This housing joins a welding robot's lower arm to its rolling wrist. Datum: elbow axis; x rearward, y across, z up.

- Elbow shaft 30 mm, held here against turning; spacers bear at y ±54, fork cheeks start at ±57.
- Link pin 25 mm at x 128, z −22. The link lies at y 5 to 20 and brings 7.2 kN; the pin's washer seats at y −22.
- Roll tube along x at z 66, with 110 N m of overhang. Bearings: 100 mm outside at x −193 to −183, behind a 100 x 8 mm seal; 72 mm outside at −27 to −15. Its flange turns at −205.
- Wheel 84 mm at z 66, pinion 64 mm at z 136, both at x −10 to 8.
- Gear case, 108 mm wide, z 10 to 180, joins at x 12. Its underside is stepped up to z 23.5 as far as x 27.5.
- Feeder supports: x −186, z 130 and x −62, z 186.
- Rubber buffer below x −130, z 5. At the other end of the elbow's travel, a 30 mm buffer on the lower arm meets the underside of the link's lug at x 114, y −12, z −44.

Spatter outside. 300 a year.

A closed hollow limb with bearing seats at both ends suits a sand casting at 300 a year. I choose A356, cast on its side and parted at y 0, with 1.5° of draft and one core for tube, gears and the space above.

The nose is nearly round, 114 mm wide, and leaves 7 mm beside the front bearing's seat. It grows taller towards the rear, into a box 108 mm wide, the gear case's width, which still passes between the fork cheeks.

The rear bearing needs metal all round, so a 20 mm wall stands before the gears. The core passes it through a 48 mm window higher up, with 10 mm left between window and seat.

The elbow eye is 108 mm wide and bored 30 mm right through; two M8 set screws from below hold the shaft. Above the shaft 7.5 mm of metal remains under the wheel's room. The link's lug is faced on both sides to 22 mm, so the pin clamps alike on every casting.

Metal alone does not close the joint with the gear case at the bottom. The wheel's room reaches down to z 22.5 and the case's face starts at z 23.5, which leaves a slit 1 mm high and 19 mm wide for grease to get out and welding dust to get in. So before the case goes on, its stepped underside is coated with 1.5 mm of sealant over the middle 40 mm. As the case slides forward, the eye's ledge, 0.5 mm below it, wipes the surplus off to the rear, away from the wheel. What stays fills the slit along the ledge's 14 mm. The coat is renewed whenever the case comes off.

The part in build123d (millimetres):

```python
"""Forearm housing."""

from collections import namedtuple
from functools import cache
from math import acos, cos, pi, radians, sin, tan
from build123d import *

ROLL_OFFSET = 66            # roll axis above the elbow
LINK_EYE = (128, -22)       # short side of the parallelogram, behind and under the elbow
DRAFT = 1.5
STOCK = 2.5                 # on cast faces that are machined
EDGE = 0.5                  # lead-in on turned edges
PITCH = {3: 0.5, 4: 0.7, 5: 0.8, 6: 1.0, 8: 1.25, 10: 1.5, 12: 1.75}
CENTRE = [(0, 0)]
BOTH = (-1, 1)              # near side, far side


def up(z, x=0, y=0):
    return Plane((x, y, z), (1, 0, 0), (0, 0, 1))


def down(z, x=0, y=0):
    return Plane((x, y, z), (1, 0, 0), (0, 0, -1))


def side(way, y, x=0, z=0):
    """A face at way * y that looks toward that side."""
    return Plane((x, way * y, z), (1, 0, 0), (0, way, 0))


def rear(x, y=0, z=0):
    return Plane((x, y, z), (0, 1, 0), (1, 0, 0))


def front(x, y=0, z=0):
    return Plane((x, y, z), (0, 1, 0), (-1, 0, 0))


def radial(angle, radius, z):
    """A face that looks away from the Z axis."""
    return Plane((*polar(radius, angle), z), (*polar(1, angle + 90), 0), (*polar(1, angle), 0))


def polar(radius, angle):
    return radius * cos(radians(angle)), radius * sin(radians(angle))


def oblong(x0, x1, y0, y1, radius=0):
    return [(x0, y0, radius), (x1, y0, radius), (x1, y1, radius), (x0, y1, radius)]


def outline(shape):
    """A face from a diameter, (outer, inner) diameters, or corners (x, y[, radius]); (x, y, "arc") lies on an arc between its neighbours."""
    if isinstance(shape, (int, float)):
        return Face(Wire.make_circle(shape / 2))
    if isinstance(shape, tuple):
        return Face(Wire.make_circle(shape[0] / 2), [Wire.make_circle(shape[1] / 2)])
    points = []
    for k, (x, y, *more) in enumerate(shape):
        here = Vector(x, y)
        if not more or not more[0] or more[0] == "arc":
            points.append((here, bool(more) and more[0] == "arc"))
            continue
        a, b = ((Vector(*shape[j % len(shape)][:2]) - here).normalized() for j in (k - 1, k + 1))
        half = acos(a.dot(b)) / 2
        leg, rise = more[0] / tan(half), more[0] / sin(half) - more[0]
        points += [(here + a * leg, False), (here + (a + b).normalized() * rise, True), (here + b * leg, False)]
    edges = []
    for k, (here, on_arc) in enumerate(points):
        after, next_on_arc = points[(k + 1) % len(points)]
        if on_arc:
            edges.append(Edge.make_three_point_arc(points[k - 1][0], here, after))
        elif not next_on_arc and (after - here).length > 1e-6:
            edges.append(Edge.make_line(here, after))
    face = Face(Wire(edges))
    return face if face.normal_at().Z > 0 else -face


def prism(plane, shape, height):
    """The outline on that plane, raised along its normal."""
    return Solid.extrude(plane * outline(shape), plane.z_dir * height)


def revolved(profile, angle=360):
    """Corners (radius, z) turned about Z."""
    return Solid.revolve(Plane.XZ * outline(profile), angle, Axis.Z)


def inset(shape, by):
    """The same corners, moved square to their edges."""
    way = 1 if sum(a[0] * b[1] - b[0] * a[1] for a, b in zip(shape, shape[1:] + shape[:1])) > 0 else -1
    moved = []
    for k, (x, y, *more) in enumerate(shape):
        here = Vector(x, y)
        a, b = (here - Vector(*shape[k - 1][:2])).normalized(), (Vector(*shape[(k + 1) % len(shape)][:2]) - here).normalized()
        normal = Vector(-a.Y - b.Y, a.X + b.X).normalized()
        step = normal * (way * by / normal.dot(Vector(-a.Y, a.X)))
        moved.append((x + step.X, y + step.Y, *(max(r - by * way * (1 if a.cross(b).Z > 0 else -1), 0.5) if r else 0 for r in more)))
    return moved


def drafted(shape, stations, edge=0, parting=0):
    """A side view (x, z) drawn along Y through the stations, with draft away from the parting, and its outer edges rounded."""
    def at(y, more=0):
        shrink = abs(y - parting) * tan(radians(DRAFT)) + more
        return (side(-1, -y) * outline(shape - 2 * shrink if isinstance(shape, (int, float)) else inset(shape, shrink))).outer_wire()
    rows = [(y, 0) for y in stations]
    for end in (0, -1):
        if edge and stations[end] != parting:
            y, way = stations[end], 1 if end else -1
            turn = [(y - way * edge * (1 - sin(radians(a))), edge * (1 - cos(radians(a)))) for a in (0, 30, 60, 90)]
            rows = rows[:-1] + turn if end else turn[::-1] + rows[1:]
    return Solid.make_loft([at(*row) for row in rows], ruled=True)


Cut = namedtuple("Cut", "kind name plane size depth through", defaults=[False])


def cuts(kind, name, plane, points, size, depth, through=False):
    return [Cut(kind, name, Plane(plane.from_local_coords((x, y, 0)), plane.x_dir, plane.z_dir), size, depth, through) for x, y in points]


def facing(name, plane, shape, stock=6):
    """All that stands above the plane inside the outline comes off."""
    return cuts("pocket", name, plane.offset(stock), CENTRE, shape, stock)


def pocket(name, plane, shape, depth, through=False):
    return cuts("pocket", name, plane, CENTRE, shape, depth, through)


def seat(name, plane, diameter, depth, through=False):
    """An H7 bore with a lead-in."""
    # Bores over 100 are beyond the boring head; they are finished by circular milling, to a gauge
    return cuts("seat", name, plane, CENTRE, diameter, depth, through)


def drilled(name, plane, points, diameter, depth, through=True):
    return cuts("drill", name, plane, points, diameter, depth, through)


def reamed(name, plane, points, diameter, depth, through=False):
    return cuts("ream", name, plane, points, diameter, depth, through)


def tapped(name, plane, points, size, depth, through=False):
    return cuts("tap", name, plane, points, size, depth, through)


def tooling(plane, points, depth):
    # Holes by which a casting is screwed to its fixture
    return drilled("tooling holes", plane, points, 7, depth)


def zero_mark(plane):
    # One of two dots across a joint, which stand in line at its zero
    return drilled("zero mark", plane, CENTRE, 3, 1.5, False)


def grease_way(plane, depth, name="nipple"):
    """The thread for a nipple or a plug, and the hole that leads on from it."""
    return tapped(name, plane, CENTRE, 6, 8) + drilled("grease way", plane.offset(-8), CENTRE, 4, depth - 8)


def pilot_depth(cut):
    """How deep the full diameter is drilled under a blind thread or reamed hole."""
    return cut.depth + (2 * PITCH[cut.size] if cut.kind == "tap" else 1)


def cutter(cut):
    """The metal that a feature takes away."""
    if cut.kind in ("pocket", "counterbore", "groove"):
        return prism(cut.plane, cut.size, -cut.depth)
    r, deep = cut.size / 2, cut.depth
    if cut.kind == "sink":
        profile = [(0, 0), (r, 0), (0, -r)]
    elif cut.kind == "seat":
        profile = [(0, 0), (r + EDGE, 0), (r, -EDGE), (r, -deep), (0, -deep)]
    elif cut.through:
        profile = [(0, 0), (r, 0), (r, -deep), (0, -deep)]
    elif cut.kind == "drill":
        profile = [(0, 0), (r, 0), (r, -deep), (0, -deep - r * tan(radians(31)))]
    else:
        core, floor = r - (PITCH[cut.size] / 2 if cut.kind == "tap" else 0.1), -pilot_depth(cut)
        profile = [(0, 0), (r, 0), (r, -deep), (core, -deep), (core, floor), (0, floor - core * tan(radians(20)))]
    return revolved(profile).moved(Location(cut.plane))


def machine(features):
    """Takes the features off the part that is being built: faces and pockets, then seats, then holes."""
    for kinds in (("pocket",), ("seat",), ("drill", "tap", "ream"), ("counterbore", "sink", "groove")):
        if tools := [cutter(c) for c in features if c.kind in kinds]:
            add(tools, mode=Mode.SUBTRACT)


FORK_R = 53
BELLY_X = -130
BELLY_Z = 5
TAIL_EDGE = [(0, -31), (LINK_EYE[0] + 24, LINK_EYE[1] - 26)]
EYE_Y = 54
ELBOW_D = 30
ELBOW_FLAT = 14
ELBOW_SCREW_Y = 38
LUG_T = 24
LUG_FACED_T = 22
LINK_WASHER_SEAT = facing("washer seat", side(-1, LUG_FACED_T, *LINK_EYE), 36, 5)
NOSE_X = -204
CASE_X = 12
CASE_Y, CASE_Z, CASE_TOP, CASE_R = 54, 10, 180, 30
LEDGE_X, LEDGE_Z = 26, 23       # the back of the elbow eye, under the gear case
MODULE = 2
GEAR_TEETH = 40
PINION_TEETH = 30
DRIVE_Z = ROLL_OFFSET + MODULE * (GEAR_TEETH + PINION_TEETH) // 2
CASE_BOLTS = [(w * y, z) for w in BOTH for y, z in ((41, 32), (44, 140))]
CASE_DOWELS = [(-44, 104), (44, 104)]
POST_X, POST_Z, PLATFORM_Z, REAR_PAD_X = -186, 130, 186, -62
POST_BOLTS, PAD_BOLTS = [(0, -27), (0, 27)], [(0, -18), (0, 18)]
FOREARM_PLUG = Plane(Location(rear(0, 0, ROLL_OFFSET)) * Location(radial(146, 62, -137)) * Rot(13, 7, 0))
MESH_GREASE = grease_way(side(1, CASE_Y, -1, DRIVE_Z - 20), 28)       # onto the middle of the pinion's teeth, just before the mesh
TAIL_TOOLING = [(50, -14), (78, -17)]
GEAR_WALL_FRONT, GEAR_WALL_X, GEAR_WALL_WINDOW_R, REAR_BEARING_X = -32, -12, 24, -27
ROLL_FRONT = front(NOSE_X, 0, ROLL_OFFSET)


def ridged(x, width, z0, z1, radius):
    """A rounded section across X, with a ridge of draft along the parting at its top and bottom."""
    fall = width / 2 * tan(radians(DRAFT))
    half = [(0, z0), (width / 2, z0 + fall, radius), (width / 2, z1 - fall, radius), (0, z1)]
    return (rear(x) * outline([*half, *((-y, z, r) for y, z, r in half[2:0:-1])])).outer_wire()


def lofted(rows):
    """A limb through rows (x, width, bottom, top, corner radius)."""
    return Solid.make_loft([ridged(*row) for row in rows], ruled=True)


def eased(first, last, count=5):
    """Rows that blend one section into another."""
    shares = [(k / count, (1 - cos(pi * k / count)) / 2) for k in range(count + 1)]
    return [(first[0] + (last[0] - first[0]) * run, *(a + (b - a) * share for a, b in zip(first[1:], last[1:]))) for run, share in shares]


FOREARM_CUTS = [
    *facing("nose", ROLL_FRONT, 160),
    *seat("front bearing and seal", ROLL_FRONT, 100, 21),
    # The wheel's room opens 1 below the gear case's face; sealant between the case's underside and the ledge closes that slit
    *facing("case joint", rear(CASE_X), oblong(-70, 70, LEDGE_Z, 195, 10), LEDGE_X - CASE_X + 2),
    *seat("rear bearing", rear(GEAR_WALL_X, 0, ROLL_OFFSET), 72, GEAR_WALL_X - REAR_BEARING_X),
    *pocket("tube passage", rear(REAR_BEARING_X, 0, ROLL_OFFSET), 66, REAR_BEARING_X - GEAR_WALL_FRONT, True),
    *tapped("case screws", rear(CASE_X), CASE_BOLTS, 6, 14),
    *reamed("case dowels", rear(CASE_X), CASE_DOWELS, 6, 9),
    *[c for w in BOTH for c in facing("eye", side(w, EYE_Y), 88, 4)],
    *seat("elbow bore", side(-1, EYE_Y), ELBOW_D, 2 * EYE_Y, True),
    *tapped("shaft set screws", down(-32), [(0, w * ELBOW_SCREW_Y) for w in BOTH], 8, 32 - ELBOW_FLAT, True),        # they press the shaft the way that the load does
    *facing("tail face", side(1, 0, *LINK_EYE), 72),
    *seat("link pin bore", side(1, 0, *LINK_EYE), 25, LUG_T, True),
    *LINK_WASHER_SEAT,
    *tooling(side(-1, LUG_T), TAIL_TOOLING, LUG_T + STOCK),
    *facing("post pad", up(POST_Z, POST_X), oblong(-32, 30, -56, 56, 10)),
    *tapped("post screws", up(POST_Z, POST_X), POST_BOLTS, 8, 12),
    *facing("platform pad", up(PLATFORM_Z, REAR_PAD_X), oblong(-40, 40, -46, 46, 10)),
    *tapped("platform screws", up(PLATFORM_Z, REAR_PAD_X), PAD_BOLTS, 8, 13),
    *tapped("buffer stud", down(BELLY_Z, BELLY_X), CENTRE, 6, 16, True),
    *MESH_GREASE,
    *tapped("plug", FOREARM_PLUG, CENTRE, 8, 17, True),
    *zero_mark(side(-1, CASE_Y, 0, FORK_R + 8)),        # over the fork's dot when the forearm is square to the arm
    *zero_mark(down(ROLL_OFFSET - 58, NOSE_X + 6)),
]


@cache
def forearm_body():
    """A round nose that swells into the gear box, with the elbow eye and the tail for the link; it draws along Y."""
    nose = (-158, 114, ROLL_OFFSET - 58, ROLL_OFFSET + 58, 55)
    box = (-50, 2 * CASE_Y, CASE_Z, CASE_TOP, CASE_R)
    with BuildPart() as body:
        add(lofted([(NOSE_X - 5, *nose[1:]), *eased(nose, box), (CASE_X + 5, *box[1:])]))
        add(drafted(oblong(NOSE_X - 5, POST_X + 18, ROLL_OFFSET + 20, POST_Z + STOCK, 4), (-42, 0, 42)))
        add(drafted(oblong(NOSE_X - 3.5, CASE_X + 3.5, -50, 250), (-70, 0, 70)), mode=Mode.INTERSECT)
        add(drafted([(-34, -32, 30), (LEDGE_X, -32, 26), (LEDGE_X, LEDGE_Z + 4), (-34, LEDGE_Z + 4)], (-EYE_Y - STOCK, 0, EYE_Y + STOCK)))
        add(drafted(oblong(BELLY_X - 17, BELLY_X + 17, BELLY_Z, BELLY_Z + 12, 2), (-16, 0, 16)))
        add(drafted([TAIL_EDGE[0], (*TAIL_EDGE[1], 22), (LINK_EYE[0] + 24, LINK_EYE[1] + 22, 22), (0, CASE_Z - 1)], (-LUG_T, 0, STOCK)))
        add(drafted(oblong(REAR_PAD_X - 24, REAR_PAD_X + 24, 150, PLATFORM_Z + STOCK, 4), (-32, 0, 32)))
    return body.part


@cache
def forearm_room():
    # The core: the tube's room, the hollow hump and the two gears' room
    with BuildPart() as room:
        add(revolved([(0, NOSE_X - 40), (46, NOSE_X - 38), (46, -120), (43, -60), (43, GEAR_WALL_FRONT, 4), (30, GEAR_WALL_FRONT), (30, GEAR_WALL_X), (43.5, GEAR_WALL_X),
                      (43.5, CASE_X + 38), (0, CASE_X + 40)]).moved(Location(rear(0, 0, ROLL_OFFSET))))
        add(lofted([(-128, 56, 80, 116, 16), (-92, 84, 62, 150, 28), (-60, 92, 62, 165, 26), (GEAR_WALL_FRONT, 92, 62, 170, 24)]))
        add(revolved([(0, GEAR_WALL_FRONT - 2), (GEAR_WALL_WINDOW_R, GEAR_WALL_FRONT - 2), (GEAR_WALL_WINDOW_R, GEAR_WALL_X), (35, GEAR_WALL_X, 3),
                      (35, CASE_X + 38), (0, CASE_X + 39)]).moved(Location(rear(0, 0, DRIVE_Z))))
    return room.part


def at(frame, x=0, y=0, z=0):
    return [round(v, 4) for v in (frame * Pos(x, y, z)).position]


body = forearm_body()
room = forearm_room()
features = FOREARM_CUTS

with BuildPart() as piece:
    add(body)
    add(room, mode=Mode.SUBTRACT)
    machine(features)

result = piece.part
```
